- Covers the radio receiver of a model rover's base station, so that visitors don't touch it.
- Datum: the centre of the cover's footprint, on a flat card sheet.
- Receiver: 30 × 14 mm, 4.6 mm high, stuck to the sheet with its centre at (−6,−6).
- Three leads, 1.3 mm thick and 2.5 mm apart, arrive from the −x side around y −9, 7 mm above the sheet. They turn down onto the receiver's −x end.
- The 433 MHz signal must get through.
- The club lifts the cover to show the radio, without tools.
- Room on the sheet: 70 × 60 mm.
- Indoors, no load; one a year.

A loose hood is enough: it rests on the sheet by its own weight and lifts off by hand. Plastic lets the radio signal through, where a folded metal cover would screen it, so I print it in PLA.

It measures 56 × 42 × 22 mm with 2 mm walls and roof. Inside there is 52 × 38 mm, which leaves room round the receiver for slack in the leads. The upright corners are rounded to 3 mm.

The leads come in through a port 12 mm wide and 12 mm high in the −x wall, centred on y −8. It is open at the bottom, so the hood drops over leads that are already connected.

Printed upside down on its roof, the box needs no support: the walls rise from the roof, and the port is just a gap in the last layers.

The model, in CadQuery:

```python
"""Station box. Green hood, open below, with a port for the leads."""

import cadquery as cq

BOX_SIZE = (56, 42, 22)
BOX_WALL = 2
BOX_PORT = (12, 12)

length, width, height = BOX_SIZE

cavity = cq.Workplane("XY").box(
    length - 2 * BOX_WALL,
    width - 2 * BOX_WALL,
    height - BOX_WALL,
    centered=(True, True, False),
)
port = (
    cq.Workplane("XY")
    .box(length / 2, BOX_PORT[0], BOX_PORT[1], centered=(False, True, False))
    .translate((-length / 2, -8, 0))
)

box = (
    cq.Workplane("XY")
    .box(length, width, height, centered=(True, True, False))
    .edges("|Z")
    .fillet(3)
    .cut(cavity)
    .cut(port)
)

result = box
```
